Eight arc magnets need a carrier that also closes their magnetic circuit. It turns at up to 4,990 rpm and passes 1.1 N m to the shaft.

Datum: the magnets' front end, z = 0, on the axis. The magnets are 12 mm long, with an inner radius of 11 and an outer one of 14, and are bonded on. Their pitch of 45° must be true within 0.3°. Their inner edges are chamfered, so that between neighbours a gap remains, 1.5 mm wide at the inner radius and 0.7 at 0.8 mm further out.

The shaft's seat is 12.52 in diameter, and its collar, 15 across, stands at z = 15.5; the core is pressed against it. The stator's resin has a 29 mm bore. The finished rotor is balanced to G2.5, so there must be metal that can be removed. 5,000 a year.

Pitch within 0.3° by hand or with a bonding jig would cost time on every rotor. Pressing from iron powder gives locating ribs for nothing once the die exists, so this is sintered steel.

Eight ribs stand 0.8 mm high, 1.4 wide at the root and 0.6 at the tip, with 0.05 mm a side for the bond. The body is 21.9 across, which leaves the same film under the magnets.

A flange fills the 3.5 mm between magnets and collar. At 24 mm across it overlaps the magnets by 1 mm, so they stop against it. Outside the collar its rear face keeps a land 4.5 mm wide, to be drilled for balance.

The bore is ground to 12.5, held on the magnets' seats. The 0.02 mm of press gives roughly 80 MPa; with friction of 0.1 that holds about 30 N m, far above 1.1.

The part in OpenSCAD (millimetres):

```openscad
// Rotor core. The ribs set the pole pitch within 0.3 degrees. The flange stops
// the magnets, and its rear face is the land that is drilled for balance.

$fn = 96;
eps = 0.01;

LEAD_IN = 0.3;
STACK_L = 12;
POLES = 8;
MAGNET_IN = 22;
MAGNET_ARC = 43;
BOND = 0.05;
CORE_D = MAGNET_IN - 2 * BOND;
// between the magnets' chamfered edges
RIB_ROOT = 1.4;
RIB_TIP = 0.6;
RIB_H = 0.8;
CORE_BORE = 12.5;
CORE_LIP_D = 24;
CORE_LIP = 3.5;

// The ribs between the poles; the first magnet begins at 0 degrees.
module ribs() {
    root = CORE_D / 2 - RIB_H;
    tip = CORE_D / 2 + RIB_H;
    lean = (RIB_ROOT - RIB_TIP) / 2;
    root_t = RIB_ROOT / 2 + lean;
    tip_t = RIB_TIP / 2;
    for (i = [0 : POLES - 1])
        rotate((MAGNET_ARC - 360 / POLES) / 2 + i * 360 / POLES)
            polygon([[root, -root_t], [tip, -tip_t], [tip, tip_t], [root, root_t]]);
}

module core_outline() {
    circle(d = CORE_D);
    ribs();
}

module core() {
    difference() {
        union() {
            linear_extrude(STACK_L + eps)
                core_outline();
            translate([0, 0, STACK_L])
                cylinder(d = CORE_LIP_D, h = CORE_LIP);
        }
        translate([0, 0, -eps])
            cylinder(d = CORE_BORE, h = STACK_L + CORE_LIP + 2 * eps);
        translate([0, 0, STACK_L + CORE_LIP - LEAD_IN - eps])
            cylinder(r1 = CORE_BORE / 2 - eps, r2 = CORE_BORE / 2 + LEAD_IN + eps,
                     h = LEAD_IN + 2 * eps);
    }
}

core();
```
